A video encoder stands on an aluminium plate that closes an opening in an aircraft's thin belly skin. A frame must join plate and skin, so that the encoder can be taken out from below.

Datum: the centre of the plate's seat.

- Plate: 52 × 84 × 1 mm, corner radius 5 mm, held by four 2.2 mm tapping screws on a 42 × 74 mm pattern.
- Encoder on the plate: 38 × 64 × 9 mm. It must pass through, with leads at both short ends.
- Skin opening: 52.8 × 84.8 mm. The skin is 0.5 mm thick and gently curved.
- The seat lies about 1.5 mm inside the skin's outer face, tilted 7° about the long axis and 1.5° about the short one to suit the belly.
- On landing, the 50 g of plate and encoder press inward on the seat with about 60 N.
- The plate's outer face stays in the airflow for cooling.
- Quantity: 100 a year.

One side of this frame follows a curved skin and the other must be flat. Sintered PA12 makes both in one piece, and the small number wouldn't pay for a mould.

A flange about 1.2 mm thick reaches 5.4 mm past the skin's opening and gives the glue its area. Inside it, a 3.4 mm ledge forms the plate's seat. The landing load presses the plate against this ledge, so the screws don't carry it.

The clear opening is 46 × 78 mm. Four bosses of 7.4 mm stand at its corners, with 1.8 mm pilot holes for the screws. The encoder's corners pass them with more than 1.5 mm to spare.

A frame this thin would twist, so upstands run along all four sides. Those on the long sides rise 5.5 mm above the seat. Those at the ends rise only 3.6 mm, because the leads cross there.

The model, in build123d:

```python
"""Left box rim, in the aircraft's axes: x to the left wing, y aft, z up. BOX_SEAT is the centre of the plate's seat, with its tilt."""

import math
from functools import cache
from build123d import *

TIP_X = 713
THRUST_Z = 86
SKIN = 0.5
BOND = 0.15  # glue line
ROOM = SKIN + BOND
TOP, BOTTOM = 1, -1
STATIONS = [
    (0, 24, 649, 77, 90, 1),
    (34, 49, 643, 77.5, 90, 0.82),
    (75, 108, 623, 79.5, 90, 0.42),
    (120, 164, 601, 81.5, 90, 0.1),
    (166, 209, 589, 82.5, 90, 0),
    (220, 248, 591, 82, 89.5, 0),
    (280, 290.5, 605, 81.5, 89, 0),
]
TIP_STATION = (TIP_X, 600, 749, 77.5, 86, 0)
WING_SECTION = {TOP: (0.195, 0.265, 0.11, 0.095), BOTTOM: (0.115, 0.075, 0.13, 0.16)}  # reflexed, in chords
HULL_SECTION = {TOP: (0.235, 0.28, 0.13, 0.105), BOTTOM: (0.088, 0.14, 0.14, 0.15)}


@cache
def station_slopes(column):
    """Slopes of the smooth curve through one column of STATIONS: level at the centre line, running out into the straight wing."""
    rows = [*STATIONS, TIP_STATION]
    steps = [b[0] - a[0] for a, b in zip(rows, rows[1:])]
    rates = [(b[column] - a[column]) / step for a, b, step in zip(rows, rows[1:], steps)]
    slopes = [0, *rates[1:]]
    for _ in range(20):
        for i in range(1, len(slopes) - 1):
            left, right = steps[i - 1], steps[i]
            slopes[i] = (right * (3 * rates[i - 1] - slopes[i - 1]) + left * (3 * rates[i] - slopes[i + 1])) / (2 * (left + right))
    return slopes


@cache
def station(x):
    """Leading and trailing edge y, their z, and the hull's share at x."""
    x = abs(x)
    if x >= STATIONS[-1][0]:
        return [STATIONS[-1][c] + station_slopes(c)[-1] * (x - STATIONS[-1][0]) for c in range(1, 6)]
    i = max(k for k, row in enumerate(STATIONS) if row[0] <= x)
    a, b = STATIONS[i : i + 2]
    step = b[0] - a[0]
    t = (x - a[0]) / step
    return [a[c] + (b[c] - a[c]) * t * t * (3 - 2 * t) + step * t * (1 - t) * ((1 - t) * station_slopes(c)[i] - t * station_slopes(c)[i + 1]) for c in range(1, 6)]


def aerofoil(weights, s):
    """Height of one side of a section over its chord line, in chords, at the fraction s * s of the chord."""
    u = s * s
    return s * (1 - u) * sum(w * math.comb(3, i) * u**i * (1 - u) ** (3 - i) for i, w in enumerate(weights))


def skin_point(x, s, side, depth=0.0):
    """The point that lies depth under the skin, in the plane x. s runs from 0 at the leading edge to 1 at the trailing edge."""
    if depth:
        along = (skin_point(x, s + 1e-4, side) - skin_point(x, s - 1e-4, side)).normalized()
        inward = Vector(0, along.Z, -along.Y) * side
        lean = (skin_point(x + 0.5, s, side) - skin_point(x - 0.5, s, side)).dot(inward)
        return skin_point(x, s, side) + inward * depth * math.hypot(1, lean)
    lead, trail, lead_z, trail_z, hull = station(x)
    weights = [w + (h - w) * hull for w, h in zip(WING_SECTION[side], HULL_SECTION[side])]
    height = (trail - lead) * aerofoil(weights, s) + SKIN * s * s + 0.05
    return Vector(x, lead + (trail - lead) * s * s, lead_z + (trail_z - lead_z) * s * s + side * height)


def chord_s(x, y):
    lead, trail = station(x)[:2]
    return math.sqrt(max(y - lead, 0) / (trail - lead))


def skin_z(x, y, side, depth=0.0):
    """Height of what lies depth under the skin."""
    aim = y
    for _ in range(4 if depth else 0):
        aim += y - skin_point(x, chord_s(x, aim), side, depth).Y
    return skin_point(x, chord_s(x, aim), side, depth).Z


def spread(first, last, count):
    return [first + (last - first) * k / (count - 1) for k in range(count)]


def curve(points):
    return Edge.make_spline(list(points), parameters=list(range(len(points))))


def between(a, b):
    """The closed outline of two curves that run side by side."""
    return Wire([a, Edge.make_line(a @ 1, b @ 1), b, Edge.make_line(b @ 0, a @ 0)])


@cache
def inside_of(side, depth, x0, x1, y0, y1):
    """A block whose one face lies depth under the skin of that side, and which reaches well past the other side."""
    far, sections = THRUST_Z - side * 70, []
    for y in spread(y0, y1, 11):
        arch = curve([Vector(x, y, skin_z(x, y, side, depth)) for x in spread(x0, x1, 13)])
        sections.append(between(arch, Edge.make_line((x0, y, far), (x1, y, far))))
    return Solid.make_loft(sections)


CUT, KEEP = Mode.SUBTRACT, Mode.INTERSECT
Z = Vector(0, 0, 1)
HANDS = (1, -1)  # left, right


def block(x0, x1, y0, y1, z0, z1, mode=Mode.ADD):
    with Locations(((x0 + x1) / 2, (y0 + y1) / 2, (z0 + z1) / 2)):
        Box(abs(x1 - x0), abs(y1 - y0), abs(z1 - z0), mode=mode)


def barrel(d, start, way, mode=Mode.ADD):
    """A boss or bore of diameter d from start along the vector way."""
    with Locations(Plane(Vector(start) + way / 2, z_dir=way)):
        Cylinder(d / 2, way.length, mode=mode)


def pad(place, width, length, radius):
    """A rectangle with round corners about a place."""
    outline = Face.make_rect(width, length)
    return outline.fillet_2d(radius, outline.vertices()).moved(place)


def column(outline, z0, z1, mode=Mode.ADD):
    """A level outline, extruded from z0 to z1."""
    add(Solid.extrude(outline.translate((0, 0, z0 - outline.center().Z)), (0, 0, z1 - z0)), mode=mode)


WALL = 1.2
PILOT = 1.8
HATCH_GAP = 0.4
LEDGE = 4
LAP = 5.4
BOX_PLATE, BOX_PLATE_SCREWS = (52, 84, 1), (42, 74)  # the encoder stands on this plate, which cools it and comes out with it
BOX_X, BOX_Y = 91, 345
BOX_BAY = (Pos(BOX_X, BOX_Y), *BOX_PLATE[:2], 5)
BOX_SEAT = Pos(BOX_X, BOX_Y, 65.2) * Rot(1.5, -7, 0)


def grid(pitch):
    return [(i * pitch[0] / 2, j * pitch[1] / 2) for j in (-1, 1) for i in (-1, 1)]


def hatch_outline(shape, grown=0.0):
    """Any further entries of shape are bights of the same form."""
    place, width, length, radius, *bights = shape
    outline = pad(place, width + 2 * grown, length + 2 * grown, max(radius + grown, 1))
    return outline.fuse(*(hatch_outline(bight, grown) for bight in bights)).clean().faces()[0] if bights else outline


def belly_of(shape, depth):
    """What lies deeper than depth over the lower skin, round a hatch."""
    box = hatch_outline(shape, LAP + 2).bounding_box()
    return inside_of(BOTTOM, depth, round(box.min.X), round(box.max.X), round(box.min.Y), round(box.max.Y))


def above(seat, height=0.0):
    return Solid.make_box(400, 400, 100, Plane(seat * Pos(-200, -200, height)))


def rim(shape, seat, ledge=LEDGE, within=None):
    """The frame of a hatch: a flange that is bonded to the skin, a wall, and a ledge at the seat. within: a larger shape whose flange it shares."""
    with BuildPart() as well:
        column(hatch_outline(shape, HATCH_GAP), 30, 130)
        add(above(seat), mode=CUT)
    with BuildPart() as relief:
        add(belly_of(within or shape, ROOM + WALL))
        column(hatch_outline(shape, HATCH_GAP + WALL), 30, 170, CUT)
    with BuildPart() as part:
        column(hatch_outline(shape, HATCH_GAP + LAP), 40, 120)
        add(above(seat, 1.6), mode=CUT)
        add(well.part, mode=CUT)
        column(hatch_outline(shape, -ledge), 30, 130, CUT)
        add(relief.part, mode=CUT)
    return part.part


def screwed_rim(shape, seat, screws):
    """The frame of a small cover, with a boss for each tapping screw."""
    with BuildPart() as part:
        add(rim(shape, seat, 3))
        with Locations(seat):
            for x, y in screws:
                barrel(7.4, (x, y, 0), Z * 6)
                barrel(PILOT, (x, y, 0), Z * 7, CUT)
    return part.part


with BuildPart() as part:
    add(screwed_rim(BOX_BAY, BOX_SEAT, grid(BOX_PLATE_SCREWS)))
    with Locations(BOX_SEAT):
        for hand in HANDS:  # stiffening upstands
            x, y = hand * (BOX_PLATE[0] / 2 - 2), BOX_PLATE_SCREWS[1] / 2
            block(x, x + hand * WALL, -y, y, 0.5, 5.5)
            x, y = BOX_PLATE_SCREWS[0] / 2, hand * (BOX_PLATE[1] / 2 - 2.5)
            block(-x, x, y, y + hand * 2 * WALL, 0.5, 3.6)  # lower at the ends, under the leads
    add(belly_of(BOX_BAY, ROOM), mode=KEEP)

result = part.part
```
